Design the piece that carries the touch sensing on the palm of a robot hand used indoors. It sits against the palm face of the hand's body, which is Z 0, with X from the wrist and Y from the centre line. Between it and the body lies a sensor board 1 mm thick, reaching from X 7 to 117 and Y ±55, with its chips on the body side. A soft skin is bonded to the outside, and every millimetre between skin and chips weakens the signal.

The body is 118 wide and offers holes for 2.2 mm screws in its sides at X 58 and in its front at X 105.5, Y 0, all at Z 3.4. The front hole lies in a notch 14.5 wide and 1.8 deep, open to the palm face and reaching up to Z 7. On either side of it the body's floor runs on under the fingers, in two lobes that reach X 123 and back the tray there. The thumb's joint turns about (20.5, 66.5) above Z 4.3, its rear end sweeping a radius of 11.3. The arm may press with 50 N, even at (108.5, 43). Yearly need: 20.

The signal asks for a thin, even floor, so I print the tray solid in PLA with the skin's face on the bed.

It is 2.4 thick. The board sits in a recess 1.1 deep, which allows 0.1 for adhesive and leaves 1.3 of plastic under the skin. Bedded all over, the board stiffens the tray where the 50 N lands, and 0.25 of play round its edge lets it drop in.

No screw can pass through the sensing face, so skirts 1.3 thick rise 6.6 round the sides as far as X 67. They thicken to 1.5 at the two side screws. A tab 14 wide takes the front screw. By the thumb the skirt is cut back to a radius of 15 from Z 3.8 upwards, clear of the turning joint.

CAD program (FreeCAD, mm):

```python
"""Palm tray."""

import math

import FreeCAD as App
import Part
from FreeCAD import Vector

THUMB_X = 20.5
THUMB_Y = 66.5
CLEAR_22 = 2.5
PLAY = 0.25  # a side, in printed seats
BOARD_T = 1
BOND_LINE = 0.1
CORE_HALF = 59
CORE_FRONT = 105.5
COVER_HALF = 60.5
CORE_HEEL = [(0, 36, 0), (5.5, 36, 3), (5.5, 48, 7), (32, CORE_HALF, 70)]
OUTER_HEEL = [(0, 37.5, 0), (4, 37.5, 1.5), (4, 49, 8.5), (31.7, COVER_HALF, 71.5)]
PALM_LOBE = [(121.5, CORE_HALF, 8), (128, 43, 22), (121, 24, 16), (CORE_FRONT, 16.5, 5)]
SKIRT_END, SKIRT_H, SKIRT_T, TRAY_T = 67, 6.6, 1.3, 2.4
TRAY_SCREW_X, TRAY_SCREW_Z, TAB_W = 58, 3.4, 14
PALM_BOARD = [(7, 35.5, 3), (27, 35.5, 3), (27, 55, 3), (117, 55, 4), (117, 24.5, 4), (97.5, 24.5, 4)]


def rounded(corners):
    """A face through (x, y, corner radius) points."""
    points = [Vector(x, y, 0) for x, y, radius in corners]
    bends = []  # start, middle and end of each corner
    for i, (x, y, radius) in enumerate(corners):
        corner = points[i]
        if not radius:
            bends.append((corner, None, corner))
            continue
        back = (points[i - 1] - corner).normalize()
        ahead = (points[(i + 1) % len(points)] - corner).normalize()
        half_angle = back.getAngle(ahead) / 2
        reach = radius / math.tan(half_angle)
        middle = corner + (back + ahead).normalize() * (radius / math.sin(half_angle) - radius)
        bends.append((corner + back * reach, middle, corner + ahead * reach))
    edges = []
    for i, (start, middle, end) in enumerate(bends):
        edges.append(Part.LineSegment(bends[i - 1][2], start).toShape())
        if middle is not None:
            edges.append(Part.Arc(start, middle, end).toShape())
    return Part.Face(Part.Wire(edges))


def symmetric(half):
    """The same, mirrored about the x axis."""
    return rounded([*[(x, -y, radius) for x, y, radius in half], *half[::-1]])


def block(x, y, z):
    """A box between the limits given on each axis."""
    return Part.makeBox(abs(x[1] - x[0]), abs(y[1] - y[0]), abs(z[1] - z[0]), Vector(min(x), min(y), min(z)))


def tray_screw_places():
    """Where the heads of the tray's three screws bear, and which way the screws go in."""
    sides = [(Vector(TRAY_SCREW_X, side * COVER_HALF, TRAY_SCREW_Z), Vector(0, -side, 0)) for side in (1, -1)]
    return [*sides, (Vector(CORE_FRONT, 0, TRAY_SCREW_Z), Vector(-1, 0, 0))]


def palm_face():
    """The outline of the palm face."""
    return symmetric(OUTER_HEEL + [(SKIRT_END, COVER_HALF, 0), (SKIRT_END, CORE_HALF, 0)] + PALM_LOBE)


tray = palm_face().extrude(Vector(0, 0, -TRAY_T))

# skirts round the heel
outer = symmetric(OUTER_HEEL + [(SKIRT_END, COVER_HALF, 0)])
inner = symmetric(CORE_HEEL + [(CORE_FRONT, CORE_HALF, 0)]).makeOffset2D(COVER_HALF - CORE_HALF - SKIRT_T, join=2)
skirts = outer.extrude(Vector(0, 0, SKIRT_H)).cut(inner.extrude(Vector(0, 0, SKIRT_H)))

added = [skirts]
for side in (1, -1):  # pads under the side screws
    added.append(block((TRAY_SCREW_X - 4, TRAY_SCREW_X + 4), (side * CORE_HALF, side * COVER_HALF), (0, SKIRT_H)))
added.append(block((CORE_FRONT - 1.8, CORE_FRONT), (-TAB_W / 2, TAB_W / 2), (0, SKIRT_H)))
tray = tray.multiFuse(added).removeSplitter()

tray = tray.cut(Part.makeCylinder(15, SKIRT_H, Vector(THUMB_X, THUMB_Y, 3.8)))  # room for the thumb's knuckle
tray = tray.cut(symmetric(PALM_BOARD).makeOffset2D(PLAY).extrude(Vector(0, 0, -BOARD_T - BOND_LINE)))
for place, inward in tray_screw_places():
    tray = tray.cut(Part.makeCylinder(CLEAR_22 / 2, 2, place, inward))

result = tray.removeSplitter()
Part.show(result)
```
